A link inside a prosthetic finger bends the middle joint as the knuckle closes from 0 to 90°. Datum: knuckle axis, y toward the back of the finger, z toward the tip, finger straight.
- One end turns on a hardened 2 mm pin fixed to the palm at (−4.1, −2.9).
- The other end turns on a like pin in the middle segment at (2.25, 34.1). That segment hinges at (0, 38).
- Hinge pins, 2 mm thick, cross the link's slot at the knuckle and at the middle joint. During the motion the line between the link's ends comes within 2.7 mm of the middle joint's axis.
- Slot: 2.2 mm wide.
- Load: up to 190 N of push when the finger is blocked.
- Quantity: 60 a year.

With both pins given, the eyes lie 37.5 mm apart. What remains is to pass the hinge pin at the middle joint. The line comes within 2.7 mm of its axis and the pin takes 1 mm, so a straight link 2.6 mm wide clears it by 0.4 mm. At 3.4 mm it would touch.

The link is laser-cut from 1.5 mm hard stainless strip, which leaves 0.35 mm on each side in the slot. Pushed with 190 N, it is far from buckling sideways, which would take about 990 N with pinned ends. The eyes are 4.6 mm across, so beside the hole 3.9 mm² remain, as much as in the shank, and the stress is about 49 MPa. Hollows of 1.5 mm radius blend eyes and shank.

Both holes are reamed to 2.03 mm, because play here shows as a loose fingertip.

CAD program (CadQuery, mm):

```python
"""Long link, drawn flat: the eye for the palm's pin is at the origin, the other eye lies along +x, and z runs across the finger from the middle of the plate."""

import math
import cadquery as cq

RUNNING = 2.03
SEAT_PIN = (5, 125)
MIDDLE_PIN = (4.5, -150)
LINK_T = 1.5
LINK_W = 2.6
EYE_R = 2.3
NECK_R = 1.5
LARGE_FIRST = 38


def polar(radius, angle, about=(0, 0)):
    return about[0] - radius * math.sin(math.radians(angle)), about[1] + radius * math.cos(math.radians(angle))


def link_length(span, root, end):
    return math.dist(polar(*root), polar(*end, (0, span)))


length = link_length(LARGE_FIRST, SEAT_PIN, MIDDLE_PIN)
ends = [(0, 0), (length, 0)]

bar = cq.Workplane("XY").center(length / 2, 0).rect(length, LINK_W).extrude(LINK_T / 2, both=True)

plate = (
    cq.Workplane("XY")
    .pushPoints(ends)
    .circle(EYE_R)
    .extrude(LINK_T / 2, both=True)
    .union(bar)
    .edges("|Z")
    .edges(cq.selectors.BoxSelector((0, -EYE_R, -LINK_T), (length, EYE_R, LINK_T)))
    .fillet(NECK_R)
    .faces(">Z")
    .workplane(origin=(0, 0, 0))
    .pushPoints(ends)
    .hole(RUNNING)
)

result = plate
```
